In a drone's ball camera, this left cheek carries the free end of the tilting drum and covers it. From the ball's centre (x right, y forward, z up), the drum is 36 mm in radius and ends at x -18.2. Its bearing sits in a housing 18 mm across and 6 mm long, starting at x -20.2.

The cheek hangs from a roof plate at z 38 by 2.2 mm screws at x -27, y ±15. A 4 mm peg on the drum reaches x -21.6 at 24 mm radius, and stands at y -13.2, z 20 when level; the cheek must stop it just past 20° up and 90° down, against 0.06 N m. A slip ring's fixed 3 mm spindle lies on the axis, and its six thin wires come down from the roof. A cap, 22 mm across and 1.5 mm thick, closes the outside at x -32.4. The turret turns in an 84 mm well. 60 a year.

The cheek continues the drum's ball, so I make it a 36 mm radius shell, 1.4 mm thick, that starts at x -19.2 and leaves 1 mm to the drum. Sintering in PA12 gives shell, bearing seat and stops in one light piece.

A 1.4 mm web crosses the shell behind the drum and carries a boss for the housing, bored 18.3 mm for glue. The web's upper edge, at z 10, is also the tilt stop. The 4 mm peg meets it when its centre is at z 12, which is about 26° up and 93° down. With a lever of 20.8 mm there, 0.06 N m presses only 2.9 N on it.

A 3.3 mm bore holds the slip ring's spindle, and a slot beside it lets the wires in. They can be reached through the outer opening, which has a recess for the cap. Two posts under the roof take the screws. A 2.5 mm hole lets the shell breathe.

CAD program (FreeCAD, mm):

```python
"""Idle cheek."""

import FreeCAD as App
import Part
from FreeCAD import Vector

SIDES = (-1, 1)  # left, right
BOND = 0.15  # glue line
PILOT = 1.7


def corners_of(a, b):
    return [(i * a / 2, j * b / 2) for i in SIDES for j in SIDES]


BALL_R = 36
BALL_WALL = 1.4
DRUM_X = 18.2
CHEEK_X = 19.2
GIMBAL_MOTOR_H = 10.5
ROOF_Z = 38
SIDE_CAP_D = 22
SIDE_CAP_X = 32.4
CHEEK_SCREWS = corners_of(54, 30)
SPINDLE = (3, 2.3)
BEARING_X = 20.2
HOUSING_D = 18
HOUSING_LENGTH = 6
X = Vector(1, 0, 0)
Z = Vector(0, 0, 1)
FAR = 1100
ALL = (-FAR, FAR)


def block(xs, ys, zs):
    """A box between two values on each axis."""
    return Part.makeBox(*(abs(b - a) for a, b in (xs, ys, zs)), Vector(min(xs), min(ys), min(zs)))


def rod(d, start, way, length):
    return Part.makeCylinder(d / 2, length, Vector(*start), way)


def about(middle, size):
    return middle - size / 2, middle + size / 2


def turret(r):
    """A half ball under a cylinder."""
    ball = Part.makeSphere(r, Vector(0, 0, 0), Z, -90, 0, 360)
    return ball.fuse(rod(2 * r, (0, 0, 0), Z, ROOF_Z)).rotated(Vector(0, 0, 0), Z, 90)


def cheek():
    """The right cheek's shell, with the recess of its cap."""
    hollow = turret(BALL_R - BALL_WALL)
    for x, y in CHEEK_SCREWS[2:]:
        hollow = hollow.cut(block((x - 3, FAR), about(y, 6), (ROOF_Z - 8, FAR)))
    hollow = hollow.cut(rod(SIDE_CAP_D + 3, (DRUM_X + GIMBAL_MOTOR_H, 0, 0), X, 10))

    shell = turret(BALL_R).cut(hollow)
    shell = shell.cut(block((-FAR, CHEEK_X), ALL, ALL))
    shell = shell.cut(rod(SIDE_CAP_D + 0.3, (SIDE_CAP_X, 0, 0), X, 10))
    for x, y in CHEEK_SCREWS[2:]:
        shell = shell.cut(rod(PILOT, (x, y, ROOF_Z), -Z, 8))
    return shell


part = cheek().mirror(Vector(0, 0, 0), X)

web = turret(BALL_R - 0.7).common(block((-BEARING_X, -BEARING_X - 1.4), ALL, (-12, 10)))  # the web's upper edge stops the tilt
housing = rod(HOUSING_D + 3, (-BEARING_X, 0, 0), -X, HOUSING_LENGTH + 1)
part = part.fuse(web.fuse(housing)).removeSplitter()

part = part.cut(rod(HOUSING_D + 2 * BOND, (0, 0, 0), -X, BEARING_X + HOUSING_LENGTH))
part = part.cut(rod(SPINDLE[0] + 2 * BOND, (0, 0, 0), -X, 40))
part = part.cut(rod(SIDE_CAP_D - 2.6, (-BEARING_X - HOUSING_LENGTH - 1, 0, 0), -X, 20))
part = part.cut(block((-BEARING_X - HOUSING_LENGTH - 1, 1.4 - SIDE_CAP_X), (-4, 4), (0, 14)))  # wire way
part = part.cut(rod(2.5, (-22, 21, -13), -X, 20))  # breather

result = part.removeSplitter()
Part.show(result)
```
